Design the jaw of a hand bolt cutter. Two face each other across a cut line and bite the bar from both sides.

Datum: the cut line is y = 0, the jaw bolt is at x = 0, and x runs back toward the handles.
- Jaw bolt: 15.96 mm shank at y = 28. The jaw rocks 14° on it.
- Tail bolt: 9.96 mm shank at x = 93, y = 37. A fork with a 14.4 mm slot holds it; the slot's floor is at least 10.5 mm behind the bolt.
- Two straps, 14.1 mm apart, cover the jaw to 20.5 mm ahead of the jaw bolt.
- A 6 × 13.8 mm roller at x = 3.5, on the cut line, keeps both jaws turning alike.
- Largest cut: 65 kN from a 13 mm bar centred 27 mm ahead of the jaw bolt, with 19 kN at the tail.
- It also cuts wire of 1,600 N/mm². An edge of 58 HRC is wanted.
- 20,000 a year, in one steel shared with other parts if possible.

The bar bends the jaw over its bolt with 65 kN × 27 mm = 1.8 kN·m. A 14 mm thick beam, some 42 mm deep there, sees roughly 500 N/mm² before local peaks. That calls for a forging in 42CrMo4, parted in the middle plane with 7° of draft.

The same outline serves both sides when turned over. The edge is therefore symmetric, 30° a side, with a 0.5 mm land that bears on hard wire. A forged slope behind the ground bevel lets the jaw sink into the bar.

The roller's 6.1 mm seat lies in a lobe of its own, so it doesn't notch the beam. The holes are set 0.04 mm off those of the straps and the fork, so the edges meet once the load has taken up the play.

Sides, bores and edge are machined. One induction hardening over the whole jaw gives 56 HRC, 2.8 mm deep, for edge, pivots and beam. That is 2 HRC short of the wish, the price of the shared steel.

The part in FreeCAD (millimetres):

```python
"""Jaw."""

import FreeCAD as App
import Part
from FreeCAD import Vector
from math import atan2, copysign, cos, degrees, radians, tan

JAW_LEVER = 93  # jaw bolts to tail bolts
JAW_BOLT_Y = 28
TAIL = (0, 37)
PIVOT_PLAY = 0.04  # off each journal
JAW_T = 14
JAW_STOCK = 1  # forged on each face
JAW_DRAFT, JAW_ROUND = 7, 3
NOSE = 50
PIVOT, EYE = (0, JAW_BOLT_Y + PIVOT_PLAY), (JAW_LEVER, TAIL[1] - PIVOT_PLAY)
EDGE_LAND = 0.5  # the blunt tip of the wedge: it bears on hard wire, and the bevels can be dressed without moving it
EDGE_ANGLE, EDGE_W = 30, 5.5  # the ground bevel, on each side
BEVEL_W, BEVEL_STEP = 16, 1.5  # the forged slope behind it, and the step at which that ends
EDGE_END, SLOPE_END = -18, -13  # under the strap
RUN_OUT_D, RUN_OUT_Y = 20, -2  # the bevel's cutter runs beside the edge and leaves a cone where it stops
APEX_Z = EDGE_LAND / 2 + RUN_OUT_Y * tan(radians(EDGE_ANGLE))
SEAT_LOBE = [(-15.5, 3, 6), (-4.5, 4.5, 10), (3, -1.5, 5), (10, 4.5, 18)]  # the roller's seat lies in a lobe, so that it doesn't notch the beam
JAW_OUTLINE = [(-NOSE, -1, 0), (-21, -1, 5), *SEAT_LOBE, (102, 26.5, 9), (102, 46.5, 9), (42, 41.5, 150), (-11, 46.5, 30), (-NOSE, 23.5, 6)]
POCKET = [(17, 12.5, 3), (74.5, 26.5, 3), (74.5, 38.5, 3), (42, 36, 100), (17, 38.5, 3)]
POCKET_DEPTH, POCKET_DRAFT, POCKET_ROUND = 2, 30, 2
ROLLER_SEAT_D = 6.1
ROLLER_AT = (3.5, 0.25)  # the seats pass the line of the jaw bolts at half opening, and so stay close at both ends
JAW_HOLE, TAIL_HOLE = 16, 10

UP = Vector(0, 0, 1)


def edges_at(shapes, z):
    """The edges that lie at height z."""
    return [e for s in shapes for e in s.Edges if all(abs(v.Z - z) < 1e-6 for v in e.Vertexes)]


def drafted(corners, height, angle):
    """A polygon from counterclockwise corners (x, y, radius), raised from the XY plane with walls that lean in by angle."""
    lean = height * tan(radians(angle))
    points = [Vector(x, y, 0) for x, y, _ in corners]
    walls = []
    slants = []  # the lines (foot, head) where each corner begins and ends
    for i, corner in enumerate(points):
        radius = corners[i][2]
        before = (corner - points[i - 1]).normalize()
        after = (points[(i + 1) % len(points)] - corner).normalize()
        turn = atan2(before.cross(after).z, before.dot(after))
        in_before, in_after = UP.cross(before), UP.cross(after)
        if radius:
            setback = radius * tan(abs(turn) / 2)
            start, end = corner - before * setback, corner + after * setback
            first = (start, start + in_before * lean + UP * height)
            last = (end, end + in_after * lean + UP * height)
            centre = start + in_before * copysign(radius, turn)
            walls.append(Part.makeLine(*first).revolve(centre, UP * copysign(1, turn), degrees(abs(turn))))
        else:
            first = last = (corner, corner + (in_before + in_after) * (lean / (1 + cos(turn))) + UP * height)
        slants.append((first, last))
    for (_, (foot, head)), ((next_foot, next_head), _) in zip(slants, slants[1:] + slants[:1]):
        walls.append(Part.Face(Part.makePolygon([foot, next_foot, next_head, head, foot])))
    ends = [Part.Face(Part.Wire(Part.sortEdges(edges_at(walls, z))[0])) for z in (0, height)]
    return Part.Solid(Part.Shell(walls + ends))


def raised(corners, height, angle, radius):
    """A forged rise on a face of the XY plane: drafted walls and a rounded top edge."""
    body = drafted(corners, height, angle)
    return body.makeFillet(radius, edges_at([body], height))


def sunk(corners, depth, angle, radius):
    """What a die sinks down to a floor on the XY plane: drafted walls and a rounded floor edge."""
    body = drafted(corners, depth, -angle)
    return body.makeFillet(radius, edges_at([body], 0))


def jaw_forging():
    edge_z = EDGE_LAND / 2 + EDGE_W * tan(radians(EDGE_ANGLE))
    slope = App.Placement(
        Vector(0, EDGE_W, edge_z),
        App.Rotation(UP, Vector(0, edge_z + BEVEL_STEP - JAW_T / 2, BEVEL_W - EDGE_W)),
    )
    floor = [
        (SLOPE_END - NOSE, -EDGE_W - BEVEL_W, 4),
        (SLOPE_END, -EDGE_W - BEVEL_W, 4),
        (SLOPE_END, -EDGE_W + BEVEL_W, 4),
        (SLOPE_END - NOSE, -EDGE_W + BEVEL_W, 4),
    ]
    pocket = sunk(POCKET, JAW_T / 2, POCKET_DRAFT, POCKET_ROUND)
    bevel_slope = sunk(floor, JAW_T, POCKET_DRAFT, BEVEL_STEP)
    bevel_slope.Placement = slope
    half = (
        raised(JAW_OUTLINE, JAW_T / 2 + JAW_STOCK, JAW_DRAFT, JAW_ROUND)
        .cut(pocket.translated(Vector(0, 0, JAW_T / 2 - POCKET_DEPTH)))
        .cut(bevel_slope)
    )
    return half.fuse(half.mirror(Vector(0, 0, 0), UP))


def hole(at, diameter):
    """A drill through the jaw."""
    return Part.makeCylinder(diameter / 2, 2 * JAW_T, Vector(*at, -JAW_T))


rise, r = tan(radians(EDGE_ANGLE)), RUN_OUT_D / 2
flank = [(0, APEX_Z), (r, APEX_Z + r * rise), (r, JAW_T), (0, JAW_T), (0, APEX_Z)]
flank_face = Part.Face(Part.makePolygon([Vector(EDGE_END, RUN_OUT_Y + y, z) for y, z in flank]))
run_out = flank_face.revolve(Vector(EDGE_END, RUN_OUT_Y, 0), Vector(0, 0, -1), 90)
bevel = flank_face.extrude(Vector(-NOSE, 0, 0)).fuse(run_out)

jaw = (
    jaw_forging()
    .common(Part.makeBox(3 * JAW_LEVER, JAW_LEVER, JAW_T, Vector(-1.5 * JAW_LEVER, 0, -JAW_T / 2)))
    .cut(bevel)
    .cut(bevel.mirror(Vector(0, 0, 0), UP))
    .cut(hole(ROLLER_AT, ROLLER_SEAT_D))
    .cut(hole(PIVOT, JAW_HOLE))
    .cut(hole(EYE, TAIL_HOLE))
    .removeSplitter()
)

result = jaw
Part.show(result)
```
